- Small gear of a servo's last stage. It carries a larger wheel on top and turns with it on a fixed 1.99 mm pin.
- Datum: thrust washer under the gear, z up.
- Drives a 38-tooth gear, module 0.4, 20°, shift -0.35, on 10 mm centres, with teeth from z 0.2 to 3.4 mm. Ratio 3.17:1.
- Wheel: 4.0 mm bore, 1.6 mm thick, 0.15 mm chamfer below. It must stay above z 3.5.
- A brass thrust face lies at z 5.5; leave 0.15 mm of float.
- Stall torque 0.42 N m; free speed 352 rpm.
- Greased, -10 to 50 °C.
- We cannot grind or hone holes under 3 mm ourselves. 1,500 a year.

Twelve teeth give the ratio, and a shift of +0.35 balances the mating gear's on 10 mm centres. At stall the teeth carry 0.42 N m / 2.4 mm = 175 N before losses, about 460 MPa of bending on the 3.2 mm they share. That calls for case-hardened 16MnCr5.

It is turned from bar, reamed, hobbed and hardened all over. The teeth are 3.6 mm long, so they overlap the mating face at both ends and hold the wheel clear above it.

The wheel goes on a ground stub of 4.015 mm, 0.015 mm tight. I estimate that this holds about 1 N m, still to be tested. The stub is just under the 4.08 mm root circle, so the hob runs out over it. It is 1.75 mm long and stands 0.15 mm above the wheel as the thrust face.

Pressing closes the 2 mm bore slightly, so it is honed afterwards, by an outside shop.

CAD program (OpenSCAD, mm):

```openscad
// Third pinion.

$fn = 96;

tooth_module = 0.4;
count = 12;
shift = 0.35;
backlash = 0.008;
PRESSURE_ANGLE = 20;
FIRM_PRESS = 0.015;
NICK = 0.1;
LEAD_IN = 0.3;
CENTRE_PIN_D = 2;
THIRD_STUB_D = 4;
THIRD_STUB_L = 1.75;
THIRD_PINION_W = 3.6;
eps = 0.01;

tip_d = tooth_module * (count + 2 + 2 * shift);
root_d = tooth_module * (count - 2.5 + 2 * shift);

width = THIRD_PINION_W;
bore = CENTRE_PIN_D;
stub_d = THIRD_STUB_D + FIRM_PRESS;
stub_l = THIRD_STUB_L;

function polar(radius, degrees) = radius * [cos(degrees), sin(degrees)];
function turned(p, a) = [p.x * cos(a) - p.y * sin(a), p.x * sin(a) + p.y * cos(a)];
function reversed(list) = [for (i = [len(list) - 1 : -1 : 0]) list[i]];

// Smooth cubic curve through the points p, with chord lengths as its parameter t
function chords(p, i = 0, t = 0) =
    i == len(p) - 1 ? [t] : concat([t], chords(p, i + 1, t + norm(p[i + 1] - p[i])));

// Slope at the first point of the cubic through the first four
function end_slope(p, t) =
    let (
        a = [for (i = [0:2]) (p[i + 1] - p[i]) / (t[i + 1] - t[i])],
        b = [for (i = [0:1]) (a[i + 1] - a[i]) / (t[i + 2] - t[i])],
        c = (b[1] - b[0]) / (t[3] - t[0])
    )
    a[0] + b[0] * (t[0] - t[1]) + c * (t[0] - t[1]) * (t[0] - t[2]);

// Inner slopes that keep the curvature continuous, refined in rounds
function slopes(p, t, m, rounds = 30) =
    rounds == 0 ? m : slopes(p, t, [
        for (i = [0 : len(p) - 1])
            if (i == 0 || i == len(p) - 1) m[i]
            else let (g = t[i] - t[i - 1], h = t[i + 1] - t[i])
                (3 * (h / g * (p[i] - p[i - 1]) + g / h * (p[i + 1] - p[i]))
                    - h * m[i - 1] - g * m[i + 1]) / (2 * (g + h))
    ], rounds - 1);

function spline(p, steps = 6) =
    let (
        t = chords(p),
        last = len(p) - 1,
        first_slope = end_slope(p, t),
        last_slope = end_slope(reversed(p), reversed(t)),
        m = slopes(p, t, [for (i = [0:last]) i == last ? last_slope : first_slope])
    )
    concat([
        for (i = [0 : last - 1], j = [0 : steps - 1])
            let (u = j / steps, v = 1 - u, h = t[i + 1] - t[i])
            p[i] * (1 + 2 * u) * v * v + p[i + 1] * u * u * (3 - 2 * u)
                + h * u * v * (m[i] * v - m[i + 1] * u)
    ], [p[last]]);

// Involute outline with one tooth on +x.
module toothed() {
    base = tooth_module * count / 2 * cos(PRESSURE_ANGLE);
    tip = tip_d / 2;
    root = root_d / 2;
    thickness = PI / 2 + 2 * shift * tan(PRESSURE_ANGLE) - backlash / tooth_module;

    function involute(roll) = tan(roll) * 180 / PI - roll;
    function half_tooth(radius) =
        thickness / count * 180 / PI + involute(PRESSURE_ANGLE)
            - involute(acos(min(base / radius, 1)));

    radii = [for (k = [0:5]) root + (tip - root) * k / 5];
    pitch = 360 / count;
    rising = spline([for (r = radii) polar(r, -half_tooth(r))]);
    falling = [for (p = reversed(rising)) [p.x, -p.y]];
    gap_start = half_tooth(root);
    gap = pitch - 2 * gap_start;
    tooth = concat(
        rising,
        [polar(tip, 0)],
        falling,
        [for (k = [1:3]) polar(root, gap_start + gap * k / 4)]
    );

    polygon([for (k = [0 : count - 1], p = tooth) turned(p, k * pitch)]);
}

module stub() {
    r = stub_d / 2;
    top = width + stub_l;
    rotate_extrude()
        polygon([[0, 0], [r, 0], [r, top - LEAD_IN], [r - NICK, top], [0, top]]);
}

difference() {
    union() {
        stub();
        linear_extrude(width) toothed();
    }
    translate([0, 0, -eps])
        cylinder(d = bore, h = width + stub_l + 2 * eps);
}
```
